The bob of a desk pendulum is a bright metallic green ball on a wire stem, closed from two halves after a magnet has gone into the lower one. This is the upper half.

Datum: centre of the ball, in the seam's plane.
- Stem: steel, Ø2, coming down the vertical axis and ending at z = 10.75.
- Lower half: 32.5 across at the seam, with a recess inside its rim, Ø30.5 and 1.35 deep. The magnet stays below z = -5.
- The stem's joint carries the bob's weight and the magnet's pull on the base, about 0.7 N together.
- The seam must close flush and be glued for good, as it shuts in a strong magnet.
- 100,000 a year, used indoors.

The finish points to moulded ABS, which takes vacuum metallising and a tinted lacquer. The half is a hemisphere, 32.5 mm across, with a 1.5 wall that thickens to 2 over the last 4 mm above the seam, where it backs the lip. The change is gradual, so that sink marks should not show under the mirror.

The wall alone would give the stem too short a grip. A sleeve, 4.2 across, hangs inside from the top and makes the hole 5.5 mm deep, with 1 mm closing its end. The stem bottoms there, which sets the bob's height. The hole is 2.15 wide for glue and countersunk at the mouth. The glued area is π × 2 × 5.5 = 35 mm², so 0.7 N loads it with only 0.02 MPa.

Round the seam a lip reaches down 1.2 mm into the lower half's recess. At 30.3 across it has 0.1 of clearance a side. It centres the halves and gives the glue a second face beside the rim.

The part in FreeCAD (millimetres):

```python
"""Bob top."""

from math import radians, tan
import FreeCAD as App
import Part
from FreeCAD import Vector

SLIP = 0.1
GLUE = 0.15
EDGE = 0.2
DRAFT = 1
WIRE_D = 2
BOB_D = 32.5
GRIP = 5.5
SKIN = 1.5
RIM_T = 1
LAP_T = 0.9
LAP_H = 1.2
SLEEVE_D = 4.2
LEAN = tan(radians(DRAFT))

d = BOB_D
wire = WIRE_D

r = d / 2
end, sleeve = r - GRIP - RIM_T, SLEEVE_D / 2
lap = r - RIM_T - SLIP

# half ball, with the lip by which one half of a ball locates the other
half = Part.makeSphere(r, Vector(0, 0, 0), Vector(0, 0, 1), 0, 90, 360)
half = half.fuse(Part.makeCylinder(lap, LAP_H, Vector(0, 0, -LAP_H)))

# sleeve
post = Part.makeCone(sleeve - LEAN * GRIP, sleeve, r - end, Vector(0, 0, end))

# hollow inside the skin and the lip, around the sleeve
hollow = Part.makeCone(lap - LAP_T, lap - LAP_T - LEAN * r, r, Vector(0, 0, -LAP_H))
hollow = hollow.common(Part.makeSphere(r - SKIN)).cut(post)
top_edge = max(hollow.Edges, key=lambda e: e.CenterOfMass.z)
hollow = hollow.makeFillet(SKIN / 3, [top_edge])

# countersunk hole for the wire
sink = wire / 2 + 2 * EDGE
hole = Part.makeCylinder((wire + GLUE) / 2, GRIP, Vector(0, 0, r - GRIP))
hole = hole.fuse(Part.makeCone(0, sink, sink, Vector(0, 0, r - sink)))

result = half.cut(hollow).cut(hole)
Part.show(result)
```
